This boss carries a hand-turned spindle through a pressure wall. One sits in the hatch lid and one in the hull's bottom, so four are needed a year.

Heights are from the boss's foot, where the spindle's shoulder bears. The wall, 6 to 8 mm thick, crosses the boss between 38 and 48 mm up; its hole is cut to suit. The spindle is 24.9 mm across and carries an O-ring 25 to 29 mm up. On the boss's top lies a thrust washer, 50 mm across and 3 mm thick. Above it a 12 mm cross handle runs through the spindle, its axis 69 mm up.

The handle must turn 90° and stop dead at both ends against 10 mm grooved pins, 30 mm long. The hardest turn is 45 N m. One end is in the sea at 1 MPa.

The bore is a bare sealing face in sea water, so the boss is 316 stainless, turned from bar. It is 25 mm in the bore and 60 mm long, which puts the O-ring well inside with plain bore on both sides to guide the spindle.

The stops set the diameter. I put the pins on a 35 mm radius, where the handle meets them 33 mm out and 45 N m presses with 45 / 0.033 = 1360 N. That clears the washer by 5 mm and, in a 90 mm boss, leaves 5 mm of metal outside each hole. Allowing for half the handle and half a pin, the holes stand 18.4° beyond each end of the quarter turn.

They are 17 mm deep, so a pin sits 15 mm in and 15 mm out, level with the top of the handle. Grooved pins grip in plain drilled holes, so a 10 mm drill is run through them again after welding, which could otherwise pull them out of size. Welding would pull the bore too, and the spindle has only about 0.1 mm of play there. So the bore is first turned 0.4 mm a side too small, and finished to 25 mm once the boss is welded in; the model shows it finished. The spindle's shoulder lets it enter only from the foot, where the bore's 1.5 mm chamfer leads the O-ring in.

The model, in build123d:

```python
"""Spindle boss."""

from collections import namedtuple
from math import asin, cos, degrees, radians, sin, tan
from build123d import *

BOSS_R = 45
BOSS_LEN = 60
SPINDLE = 25
HANDLE_D = 12
SPINDLE_TURN, STOP_PIN, STOP_PIN_R = 90, 10, 35
Via = namedtuple("Via", "u v")  # a point that an arc passes on its way between two corners


def outline(*corners, bevel=False):
    """A face through corners (u, v). A third number rounds that corner, or chamfers it with bevel."""
    points, ends, edges = [Vector(c[0], c[1]) for c in corners], [], []
    for k, (corner, p) in enumerate(zip(corners, points)):
        if len(corner) == 2:
            ends.append((p, p))
            continue
        a, b = (points[k - 1] - p).normalized(), (points[(k + 1) % len(points)] - p).normalized()
        half = radians(a.get_angle(b)) / 2
        back = corner[2] if bevel else corner[2] / tan(half)
        ends.append((p + a * back, p + b * back))
    for k, corner in enumerate(corners):
        (start, end), after = ends[k], (k + 1) % len(corners)
        if isinstance(corner, Via):
            edges.append(Edge.make_three_point_arc(ends[k - 1][1], start, ends[after][0]))
            continue
        if len(corner) == 3:
            edges.append(Edge.make_line(start, end) if bevel else Edge.make_tangent_arc(start, points[k] - start, end))
        if not isinstance(corners[after], Via) and (ends[after][0] - end).length > 1e-6:
            edges.append(Edge.make_line(end, ends[after][0]))
    return Face(Wire(edges))


def section(*corners):
    """Half of a round piece, as (radius, z) or (radius, z, chamfer)."""
    return Plane.XZ * outline(*corners, bevel=True)


def polar(r, angle, about=(0, 0)):
    return about[0] + r * cos(radians(angle)), about[1] + r * sin(radians(angle))


def blind(d, depth, *places):
    """Holes that end in the drill's point."""
    cutter = Solid.revolve(section((0, 0), (d / 2, 0), (d / 2, -depth), (0, -depth - 0.3 * d)), 360, Axis.Z)
    with Locations(*places):
        add(cutter, mode=Mode.SUBTRACT)


def at_z(z, points):
    return [Pos(*p, z) for p in points]


STOP_LAG = degrees(asin((HANDLE_D + STOP_PIN + 0.06) / 2 / STOP_PIN_R))
STOP_PINS = [polar(STOP_PIN_R, a) for a in (-STOP_LAG, SPINDLE_TURN + STOP_LAG)]

with BuildPart() as boss:
    revolve(section((BOSS_R, 0, 1), (BOSS_R, BOSS_LEN, 1), (SPINDLE / 2, BOSS_LEN, 1), (SPINDLE / 2, 0, 1.5)), Axis.Z)
    blind(STOP_PIN, 17, *at_z(BOSS_LEN, STOP_PINS))

result = boss.part
```
